- Sets the preload of a crankshaft's two taper bearings.
- It lies in a bore of 34.97 mm, between the back of a bearing cup and a 35 × 1.5 mm bore circlip in a fixed groove.
- The cup's back is flat from 27 to 33.8 mm in diameter.
- The gap is 1 mm at nominal sizes and differs from unit to unit with the widths of bearings and parts. It is measured after the cup has been pressed to a light preload.
- Axial force: about 1 kN in normal running, 5 kN in an emergency stop. Nothing turns against it.
- The circlip is fitted last, with pliers.
- Yearly need: 10,000, two in each reducer.

A plain ring, ground to thickness, fills a gap that no drawing can fix in advance. Pieces are ground in grades round 1 mm, and the fitter takes the one that fits the measured gap.

The outside is 34.8 mm, which drops into the bore with 0.17 mm of play. With a 29 mm hole the ring bears on the cup over a band 2.4 mm wide. In an emergency the pressure there is 5,000 N / 237 mm² = 21 MPa, far too little to dent hard steel.

It is blanked from hardened spring steel strip, tumbled, and ground on both faces. No hardening follows, so the ground thickness stays as it is.

CAD program (CadQuery, mm):

```python
"""Crank shim."""

import cadquery as cq

SHIM_OD, SHIM_ID, SHIM_T = 34.8, 29, 1  # ground in grades, to preload the crank bearings
outer = SHIM_OD
inner = SHIM_ID
thickness = SHIM_T

result = cq.Workplane("XY").circle(outer / 2).circle(inner / 2).extrude(thickness)
```
